A quadcopter's top plate carries a strapped-on battery up to 60 mm wide and closes the bay below it. The battery lies on a 2 mm rubber pad stuck to the plate, which keeps it off the heads of the plate's screws, 1.65 mm high. Measured from the aircraft's centre (x sideways, y aft, mm), the plate lies on eight posts with M3 threads at (±21.3, −115.5), (±28, ±35) and (±16.5, 161); an aerial holder rises behind it, from y = 164 near the middle to 170 at the sides. Two upright camera plates, 3 mm thick, reach up into it with tabs 8 mm long and 1.4 mm high at (±15.5, −120), and soft inserts push them apart until it is fitted; on top, a satellite receiver 23.5 mm wide is tied down at (0, −104.5), with its lead coming up from below. The need is 2,000 a year.

The battery's weight is spread over eight posts, so 2.5 mm carbon laminate is enough. Under the battery the plate is about 45 mm wide, with lugs out to 68 mm only where the middle posts stand. Straps can then pass close round it.

The camera tabs go into blind pockets 1.6 mm deep, which leave 0.9 mm of laminate above them. Each pocket's mouth is 0.5 mm wider on every side and slopes in, so lowering the deck draws the two camera plates together against their inserts. Holes of 2 mm free the pocket corners for the square tabs.

I have it machined from the underside, because the pockets are there and the through cuts don't care; one set-up does it all.

Large windows take out mass. One of the nose windows lets the receiver's lead through, and four slots of 2.6 × 4 mm take its two cable ties. The windows' corners have a radius of 1.1 mm, to suit the cutter.

The model, in CadQuery:

```python
"""Deck."""

import math
import cadquery as cq

QUADRANTS = [(1, -1), (-1, -1), (-1, 1), (1, 1)]  # front left, front right, rear right, rear left
PLATE_T = 2.5


def pair(x, y):
    return [(x, y), (-x, y)]


def four(x, y):
    return [(sx * x, sy * y) for sx, sy in QUADRANTS]


def other_side(corners):
    return [(-x, y, r) for x, y, r in reversed(corners)]


def symmetric(half):
    return half + [corner for corner in other_side(half) if corner[0]]


def both_sides(*windows):
    return [side for window in windows for side in (window, other_side(window))]


def oblong(x, y, width, length, r):
    return [(x + sx * width / 2, y + sy * length / 2, r) for sx, sy in ((1, -1), (1, 1), (-1, 1), (-1, -1))]


M3_CLEAR = 3.2
CORNER_R = 1.1  # inside corners left by the cutter
INNER_BOLT = (28, 35)
NOSE_POSTS, TAIL_POSTS = pair(21.3, -115.5), pair(16.5, 161)
DECK_SCREWS = NOSE_POSTS + four(*INNER_BOLT) + TAIL_POSTS
CAMERA_Y = -126
CHEEK_X, CHEEK_T = 14, 3  # inner face and thickness
TAB_L = 8
TAB_PLAY = 0.3
TOP_TAB_H = 1.4
RELIEF_D, RELIEF_INSET = 2, 0.65  # the cutter dips into each square inside corner
TOP_TAB = 6


def tab_slots(*tabs, more=0, r=0):
    return [oblong(x, y, CHEEK_T + TAB_PLAY + 2 * more, TAB_L + TAB_PLAY + 2 * more, r) for at in tabs for x, y in pair(CHEEK_X + CHEEK_T / 2, CAMERA_Y + at)]


def reliefs(slots):
    """Centres of the holes that free the corners of square slots."""
    inset, holes = RELIEF_INSET, []
    for slot in slots:
        mx, my = (sum(corner[k] for corner in slot) / 4 for k in (0, 1))
        holes += [(x + (inset if x < mx else -inset), y + (inset if y < my else -inset)) for x, y, _ in slot]
    return holes


GPS_Y = -104.5
GPS_W = 23.5
GPS_TIES = (GPS_Y + 8, GPS_Y - 2)
TIE_SLOT = (2.6, 4)
DECK_END = [(18.5, 170, 1), (9, 163.5, 1)]
DECK_OUTLINE = symmetric([(10, -128, 5), (12.5, -137, 1.5), (25.5, -132, 9), (29, -107.5, 1.5), (22.5, -101, 10), (21.3, -75, 30), (23, -51, 8), (32, -45, 2),
                          (34, -30, 2), (22.7, -17, 4), (22.7, 17, 4), (34, 31, 2), (32, 49, 2), (22.7, 54, 3), (21.7, 82, 3), (19.7, 85, 3), (19.5, 136, 4),
                          (24.8, 143, 2)] + DECK_END + [(7, 150.5, 2), (0, 147.5, 3)])
CROSS_Y = -8.5
CROSS_END = [(0, 9), (11.5, 30.5), (-11.5, 30.5)]
CROSS_SIDE = [(4.2, 0), (14, -16), (14, 16)]
WINDOW_CORNERS = [[(4, -58.5), (4, -74.5), (9.5, -73), (11, -64.5)], [(x, CROSS_Y + y) for x, y in CROSS_SIDE],
                  [(10.5, 47.5), (11, 77), (5.5, 82), (5.5, 64), (3, 58.5)], [(10.7, 95.5), (11, 141), (4, 133), (4, 100)]]


def deck_windows(r):
    """The openings that the deck shares with the battery's rubber pad, with corners of radius r."""
    ends = [[(x, CROSS_Y + way * y, r) for x, y in CROSS_END] for way in (1, -1)]
    return ends + both_sides(*[[(x, y, r) for x, y in window] for window in WINDOW_CORNERS])


NOSE_WINDOW = [(x, y, CORNER_R) for x, y in ((2, -120.5), (6.5, -114.5), (9, -104), (8.5, -94), (2, -96))]
DECK_WINDOWS = (deck_windows(CORNER_R) + both_sides(NOSE_WINDOW)
                + [oblong(x, y, *TIE_SLOT, CORNER_R) for at in GPS_TIES for x, y in pair(GPS_W / 2 + TIE_SLOT[0] / 2 - 0.6, at)])
DECK_POCKETS, DECK_POCKET_DEPTH = tab_slots(TOP_TAB), TOP_TAB_H + 0.2
POCKET_LEAD_IN = 0.5  # draws the camera plates together against their inserts as the deck goes on
POCKET_THROATS = tab_slots(TOP_TAB, r=POCKET_LEAD_IN)


def outline(corners, z=0):
    """A closed wire through the corners, each rounded to its own radius."""
    path = cq.Workplane("XY", origin=(0, 0, z))
    for i, (x, y, r) in enumerate(corners):
        corner = cq.Vector(x, y, 0)
        back, ahead = [(cq.Vector(near[0], near[1], 0) - corner).normalized()
                       for near in (corners[i - 1], corners[(i + 1) % len(corners)])]
        half = back.getAngle(ahead) / 2
        start = corner + back * (r / math.tan(half))
        end = corner + ahead * (r / math.tan(half))
        path = path.lineTo(start.x, start.y) if i else path.moveTo(start.x, start.y)
        if r:
            middle = corner + (back + ahead).normalized() * (r / math.sin(half) - r)
            path = path.threePointArc((middle.x, middle.y), (end.x, end.y))
    return path.close()


deck = outline(DECK_OUTLINE).extrude(PLATE_T)
for window in DECK_WINDOWS:
    deck = deck.cut(outline(window).extrude(PLATE_T))
deck = deck.faces(">Z").workplane(origin=(0, 0, 0)).pushPoints(DECK_SCREWS).hole(M3_CLEAR)

for pocket in DECK_POCKETS:  # for the camera plates' tabs
    deck = deck.cut(outline(pocket).extrude(DECK_POCKET_DEPTH))
for throat, mouth in zip(POCKET_THROATS, tab_slots(TOP_TAB, more=POCKET_LEAD_IN, r=2 * POCKET_LEAD_IN)):
    lead_in = cq.Solid.makeLoft([outline(mouth).val(), outline(throat, POCKET_LEAD_IN).val()], True)
    deck = deck.cut(cq.Workplane(obj=lead_in))
for x, y in reliefs(DECK_POCKETS):
    deck = deck.cut(cq.Workplane("XY").center(x, y).circle(RELIEF_D / 2).extrude(DECK_POCKET_DEPTH))

result = deck
```
